- 800 a year, two per machine: one at each rear corner of an indoor floor sweeper, left and right.
- It carries a swivel castor beside a vertical steel frame wall, 6 mm thick.
- Datum: the castor's swivel axis, 23 mm inboard of the wall's inner face.
- Castor: 45 mm square top plate, 2 mm thick, four M4 screws from below on a 36 mm square. Its mounting face is 69 mm above the floor.
- At that height the wall runs from 37 mm behind the axis to 44 mm ahead of it. Its lower edge is 5 mm further down.
- Room: a litter bin slides past inboard; stay within 60 mm of the wall.
- Load: 300 N upward at the wheel, which trails 22 mm from the axis in any direction.

This is a short cantilever off the wall, so a flat plate welded along one edge is enough. It is laser-cut from 6 mm mild steel, with no bends.

The worst moment comes with the wheel trailing inboard: 300 N × (23 + 22) mm = 13.5 N m. The edge at the wall is 71 mm long, but it can't be welded all along: underneath, the castor's plate comes within 0.5 mm of the wall, and on top two of the threads come within 3 mm of it. So the weld is a 4 mm fillet, 10 mm long, at each end of the edge, above and below.

One end takes the most when the wheel trails 45° off inboard: 300 N × (23 + 15.6) mm = 11.6 N m, of which about three quarters, 8.8 N m, goes to the nearer end. Its 10 mm of plate gives 60 mm³ and about 150 MPa, against a yield of 235 MPa; its fillets see about 50 MPa.

The plate reaches 51 mm from the wall, enough to back the whole castor plate and still leave the bin its way. Its rear corner is cut back at the wall, because the wall ends 37 mm behind the axis and the plate runs to 43.

The four M4 threads go right through, so the screws get 6 mm of thread and need no nuts. It also means that the same piece, turned over, serves the other side.

The part in CadQuery (millimetres):

```python
"""Castor plate, the left one: x is forward, y left toward the wall, z up from the middle of its thickness.

The castor's swivel axis is at REAR_CASTOR, the wall's inner face at y = WALL_Y.
"""

import cadquery as cq

CASTOR_HOLES = 36
REAR_CASTOR = (-162, 142)
WALL_Y = 165
WALL_T = 6
WALL_X = (-205, 140)


def make_castor_plate():
    x, y = REAR_CASTOR
    edge = [(x + 36, y - 28), (x + 36, WALL_Y), (WALL_X[0] + 8, WALL_Y), (WALL_X[0], WALL_Y - 6), (WALL_X[0], y - 28)]
    return (
        cq.Workplane("XY")
        .workplane(offset=-WALL_T / 2)
        .polyline(edge)
        .close()
        .extrude(WALL_T)
        .edges("|Z")
        .edges("<Y")
        .fillet(6)
        .faces(">Z")
        .workplane(origin=(x, y, 0))
        .rarray(CASTOR_HOLES, CASTOR_HOLES, 2, 2)
        .hole(4)
    )


result = make_castor_plate()
```
